When a drawer brings a 16-well strip and two cuvettes into our instrument, spring pins push the strip up with 23 N. Design its stop.

Measure x forward from the vessels' centre line, y from the middle, z from the seats on two blocks. These span x −2 to 38, y ±74 to ±90, with M3 threads at x 3 and 12, y ±82. Behind the seats each block has a post up to z 16.3, at x −25 to −10; on one stands a switch, up to z 24.7. The side walls are at y ±116.5.

The strip's 18 x 82 mm flange arrives at z −0.7 and stops at z 0. Lifting starts 8 mm before home. Its 17 x 73 mm lid stays free, as do two cuvette towers, 19.6 x 15 mm at y ±57, which rise past z 0 and leave forward. Drawer rims at y ±70, z −0.3, mustn't lift.

With the drawer out, no 12 mm finger put through the front opening, at x 46, y ±72.5 and up to z 28.8, may reach the drive at x −26, which extends to y ±92 and z 21.3, under the roof at z 41.3. Salt water, ethanol; 1,000 yearly.

One flat plate can do all the stopping: screwed onto the blocks, its underside lies at z 0 without adjustment. I cut it by laser from 2 mm stainless 316 and bend it once, which needs no tools of its own. Left bare, it has no coating for salt water or ethanol to lift.

Two prongs reach 3.2 mm over the strip's ends and stay 1.3 mm clear of the lid. They run forward to x 22, because the flange reaches x 17 when lifting starts. 

Slots 18 mm wide, open to the front, pass the towers with 1.5 mm on each side. The outer arms cover the drawer's rims. Behind the seats they are 5.5 mm wide; half the load, 18 mm ahead, bends them at 11.5 x 18 / (5.5 x 2² / 6) = 56 MPa.

The rear edge turns up to z 32.3. That leaves 9 mm under the roof, too little for the finger. Round plain ends, at y ±71.5, a finger would still reach the drive: between the posts' tops and the height of the opening it has 28.8 - 16.3 = 12.5 mm. So the flange has a wing at each end, from z 26 to 32.3 and out to y ±110. Beside the posts 116.5 - 90 = 26.5 mm is open too, so from y ±94 outward the wings reach down to z 5. That leaves 9.7 mm above the posts, 4 mm beside them, where the switch overhangs, and 6.5 mm to the walls. Between the walls, the roof and the wings' rounded upper corners 10 mm can pass; wings that ended at y ±105 would let almost 13 mm through. Reach round and under the wings is to be tested.

The model, in build123d:

```python
"""Hold-down. Lies flat on the two blocks, whose seats are at z 59.7 here; the vessels' centre line is at x 232. Its prongs keep the strip's ends down on the pins, its arms the drawer's rims; its flange, with a wing at each end, guards the drive."""

from build123d import *

WIDTH = 245
PILLAR_Y = 100
SHEET = 2
BEND_R = 2
BEND = SHEET + BEND_R
M3_CLEAR = 3.4
STROKE = 110
ROD_Y = 82
MOTOR_X = 43
BLOCK_T = 12
BUSH_FLANGE = 1
CARRIAGE_X = MOTOR_X + BLOCK_T + BUSH_FLANGE
CARRIAGE_L = 40
RAMP_X = CARRIAGE_X + CARRIAGE_L + BUSH_FLANGE + STROKE
RAMP_T = 16
RAMP_HEADS = (28, 37)
PAD_Z = 44
DRAWER_Y = 71.5
STRIP_H = 15
CUVETTE_Y = 57
HOLD_GAP = 0.7
HOLD_Z, HOLD_TOP, HOLD_REAR, HOLD_ROOT, PRONG_TIP, PRONG_Y, TOWER_ROOM = PAD_Z + STRIP_H + HOLD_GAP, 92, RAMP_X + 1, 220, 254, 37.8, 18
WING_Y, WING_Z = (94, 110), HOLD_Z + 26  # the wings pass over the posts and the switch, and reach down beside them
UP, FRONT = (0, 0, 1), (1, 0, 0)


def both(*xs, y=PILLAR_Y):
    return [(x, side * y) for x in xs for side in (-1, 1)]


def outline(*corners):
    """A face from corners (x, y) or (x, y, radius)."""
    with BuildSketch() as face:
        with BuildLine():
            Polyline(*[corner[:2] for corner in corners], close=True)
        make_face()
        for x, y, radius in (corner for corner in corners if len(corner) == 3):
            fillet(face.vertices().sort_by_distance((x, y, 0))[0], radius)
    return face.sketch


def bent(thick, radius, *middle):
    """The section of bent sheet whose middle runs through the points."""
    with BuildLine() as line:
        FilletPolyline(*middle, radius=radius + thick / 2)
    left, right = (line.wire().offset_2d(thick / 2, side=side, closed=False) for side in (Side.LEFT, Side.RIGHT))
    ends = [Edge.make_line(left @ k, min(right @ 0, right @ 1, key=lambda p: (p - left @ k).length)) for k in (0, 1)]
    return Face(Wire([*left.edges(), *right.edges(), *ends]))


def across(side_view, half=WIDTH):
    """A side view drawn out to both sides."""
    with BuildPart() as prism:
        with BuildSketch(Plane.XZ):
            add(side_view)
        extrude(amount=half, both=True)
    return prism.part


def holes(d, places, depth=None):
    with Locations(*places):
        Hole(d / 2, depth)


HOLD_SCREWS = both(*[RAMP_X + x for x in RAMP_HEADS], y=ROD_Y)

x, z, flat, rise = HOLD_REAR + SHEET / 2, HOLD_Z + SHEET / 2, HOLD_REAR + BEND + 1, HOLD_Z + BEND + 1
(rear, front), side = (RAMP_X + RAMP_HEADS[0] - 4, RAMP_X + RAMP_HEADS[1] + 4), ROD_Y + RAMP_T / 2
prong, arm = CUVETTE_Y - TOWER_ROOM / 2, CUVETTE_Y + TOWER_ROOM / 2
corners = [(rear, DRAWER_Y), (rear, side), (front, side), (front, arm), (HOLD_ROOT, arm), (HOLD_ROOT, prong), (PRONG_TIP, prong), (PRONG_TIP, PRONG_Y), (HOLD_ROOT, PRONG_Y)]
wing = [(DRAWER_Y, WING_Z), (WING_Y[0], WING_Z), (WING_Y[0], rise), (WING_Y[1], rise), (WING_Y[1], HOLD_TOP)]
with BuildPart() as fork:
    with BuildSketch(Plane.XY.offset(HOLD_Z)):
        add(outline((flat, 0), (flat, DRAWER_Y), *[(*corner, 2) for corner in corners], (HOLD_ROOT, 0)))
        mirror(about=Plane.XZ)
    extrude(amount=SHEET, dir=UP)
    add(across(bent(SHEET, BEND_R, (x, rise), (x, z), (flat, z)), DRAWER_Y))
    with BuildSketch(Plane.YZ.offset(HOLD_REAR)):  # the flange above its bend, with its wings
        add(outline((0, rise), (DRAWER_Y, rise), *[(*corner, 2) for corner in wing], (0, HOLD_TOP)))
        mirror(about=Plane.YZ)
    extrude(amount=SHEET, dir=FRONT)
    holes(M3_CLEAR, HOLD_SCREWS)

result = fork.part
```
